We need the shell that closes the wet end of a clean-water pump: 20,000 a year, 8 bar, water up to 80 °C, no rust. Distances run back from the inlet face, on an axis 120 mm above the floor.

- Inlet socket: 48.9 mm round; its 50 mm shoulder bears on the shell's inside at 10 mm.
- Outlet socket: on top at 40 mm; 33.8 mm spigot, 39.5 mm body seated 96.5 mm above the axis.
- Plug bosses: 17.4 mm spigots. The filler is at 40 mm, 30° left of top seen from the inlet, seated 97.5 mm from the axis. The drain faces forward at 32 mm, 85 mm below the axis.
- Diffuser: 195.6 mm across, back to 65.5 mm, with flats 94.3 mm from the axis under the outlet and 95.3 mm under the filler.
- Back plate: flat face at 83 mm, eight M6 screws on a 226 mm circle, first 22.5° from vertical. A 5.3 mm O-ring sits at 77.5 mm on its 196.4 mm shoulder.
- Bracket rim: 239.4 mm across, from 85 to 94 mm.

At 8 bar the round wall is lightly loaded: 0.8 × 99 / 2 = 40 MPa in 2 mm sheet. So the shell is drawn from 304 sheet and then pierced, which suits 20,000 a year.

The flange works harder. Sealed at 204 mm, the casing is pushed off with 32,700 × 0.8 = 26 kN, or 3.3 kN a screw. The flange's root may reach about 520 MPa, an estimate that a pressure test must prove. That is over twice the 230 MPa or so at which annealed 304 yields, so 2 mm holds only if drawing has hardened the root enough. If the test leaves the flange bent, the sheet must be 3 mm, thickened outward: 520 × (2/3)² = 230 MPa. The outlet, filler and drain seats then lie 1 mm further out, at 97.5, 98.5 and 31 mm, and the spigots of the outlet socket and both plug bosses must be 1 mm longer.

- The step's 204 mm bore leaves 3.8 mm for the 5.3 mm O-ring.
- The flange is 244 mm across, so the 10 mm screw heads lie on flat metal. That radius exceeds the 120 mm axis height, so it is cut flat 114 mm below the axis.
- A skirt stiffens the flange's edge and centres it on the bracket.
- The dome meets the 200 mm bowl only at about 41 mm, so a hump carries the wall forward to give the outlet a flat seat.
- Five dents stiffen the dome, leaving the top free for that hump.

CAD program (CadQuery, mm):

```python
"""Casing. z runs back along the axis from the inlet face and y is up; sizes ending in _X lie along z."""

import math
import cadquery as cq

SHEET = 2  # the flange carries 26 kN at 8 bar
COLLAR_X, DOME_X, DOME_R, KNUCKLE_R, BOWL_R = 8, 10, 177, 15, 100
STEP_X, STEP_R, FLANGE_X, FLANGE_R, SKIRT_X, FLANGE_FLAT = 69, 104, 81, 122, 93.5, 114
DENTS, DENT_CIRCLE, DENT_R, DENT_X = 5, 101, 55, 20
OUTLET_X, OUTLET_SEAT, OUTLET_HUMP = 40, 96.5, 24
FILL_ANGLE, FILL_SEAT, FILL_HUMP = -30, 97.5, 13
DRAIN_DROP, DRAIN_X, DRAIN_R, PLUG_HOLE = 85, 32, 13, 17.5
SCREWS, SCREW_R, SCREW_HOLE = 8, 113, 6.6
INLET_D = 49
OUTLET_SPIGOT = 34


def radial(angle, r):
    """A place on the casing's rim that looks outward, angle from the top."""
    a = math.radians(angle)
    outward = cq.Vector(-math.sin(a), math.cos(a), 0)
    return cq.Plane(outward * r + cq.Vector(0, 0, OUTLET_X), (0, 0, 1), outward)


OUTLET_PLACE = radial(0, OUTLET_SEAT)
PLUG_PLACES = [radial(FILL_ANGLE, FILL_SEAT), cq.Plane((0, -DRAIN_DROP, DRAIN_X))]


def turned(*corners, inset=0):
    """A solid of revolution through corners (r, z) or (r, z, radius), made smaller all round by inset."""
    section = cq.Face.makeFromWires(cq.Wire.makePolygon([cq.Vector(*c[:2]) for c in corners], close=True))
    for r, z, radius in (c for c in corners if len(c) == 3):
        corner = cq.NearestToPointSelector((r, z, 0)).filter(section.Vertices())
        section = section.fillet2D(radius, corner)
    outline = section.outerWire()
    if inset:
        outline = outline.offset2D(-inset, "intersection")[0]
    half = cq.Sketch().face(outline).push([(100, 0)]).rect(200, 400, mode="i")
    return cq.Workplane("XZ").placeSketch(half).revolve(360, (0, 0, 0), (0, 1, 0))


def casing_form(inset):
    """The room inside the casing's outer skin (inset 0) or inner skin (inset SHEET)."""
    humps = ((0, OUTLET_HUMP, OUTLET_SEAT, 6), (FILL_ANGLE, FILL_HUMP, FILL_SEAT, 4))
    form = (
        cq.Workplane(origin=(0, 0, DOME_X + DOME_R))
        .sphere(DOME_R - inset)
        .intersect(cq.Workplane().cylinder(160, BOWL_R - inset))
    )
    form = form.edges().filter(lambda e: e.IsClosed()).edges("<Z").fillet(KNUCKLE_R - inset)

    # a star of dents stiffens the dome
    dent = turned(
        (-5, DOME_X), (DENT_R + 6, DOME_X), (DENT_R, DENT_X, 2), (-5, DENT_X), inset=-inset
    ).translate((DENT_CIRCLE, 0, 0))
    for i in range(DENTS):
        form = form.cut(dent.rotate((0, 0, 0), (0, 0, 1), 150 + i * 300 / DENTS))

    for angle, r, _, blend in humps:
        place = radial(angle, 80)
        form = form.union(cq.Workplane(place).cylinder(100, r - inset))
        form = (
            form.faces("%CYLINDER")
            .faces(cq.selectors.DirectionMinMaxSelector(place.zDir))
            .edges()
            .filter(lambda e: e.geomType() not in ("LINE", "CIRCLE"))
            .fillet(blend + inset)
        )
    for angle, _, seat, _ in humps:
        flat = radial(angle, seat - inset)
        form = form.cut(cq.Workplane(flat).rect(300, 300).extrude(100))
        form = (
            form.faces(cq.selectors.ParallelDirSelector(flat.zDir))
            .edges("not >Z")
            .fillet(3 - inset)
        )

    # drain seat, half raised and half sunk
    drain = (0, -DRAIN_DROP, DRAIN_X)
    raised = turned((-5, 0), (DRAIN_R, 0, 3), (DRAIN_R + 1, 29), (-5, 29), inset=inset)
    sunk = turned((-5, -11), (DRAIN_R + 5, -11), (DRAIN_R, 0, 1.5), (-5, 0), inset=-inset)
    form = form.union(raised.translate(drain)).cut(sunk.translate(drain))

    collar = INLET_D / 2 + SHEET
    form = form.union(
        turned((-5, COLLAR_X), (collar + 1, COLLAR_X, 2.5), (collar + 1, 12.2, 1.5), (34.5, 12.2, 2.5),
               (38, 18), (-5, 18), inset=inset)
    )
    return form.union(
        turned((-5, STEP_X - 7), (BOWL_R - 7, STEP_X - 7), (BOWL_R, STEP_X - 4, 3), (BOWL_R, STEP_X, 2),
               (STEP_R, STEP_X + 3, 4), (STEP_R, FLANGE_X, 3), (FLANGE_R, FLANGE_X, 3.5),
               (FLANGE_R, SKIRT_X + 20), (-5, SKIRT_X + 20), inset=inset)
    )


casing = (
    casing_form(0)
    .cut(casing_form(SHEET))
    .intersect(
        cq.Workplane(origin=(0, -FLANGE_FLAT, 0)).box(300, 300, SKIRT_X, centered=(True, False, False))
    )
    .cut(cq.Workplane().circle(INLET_D / 2).extrude(DENT_X))
)
for places, d in (([OUTLET_PLACE], OUTLET_SPIGOT), (PLUG_PLACES, PLUG_HOLE)):
    for place in places:
        casing = casing.cut(cq.Workplane(place).cylinder(4 * SHEET, d / 2))
casing = casing.cut(
    cq.Workplane(origin=(0, 0, FLANGE_X))
    .polarArray(SCREW_R, 180 / SCREWS, 360, SCREWS)
    .circle(SCREW_HOLE / 2)
    .extrude(2 * SHEET, both=True)
)

result = casing
```
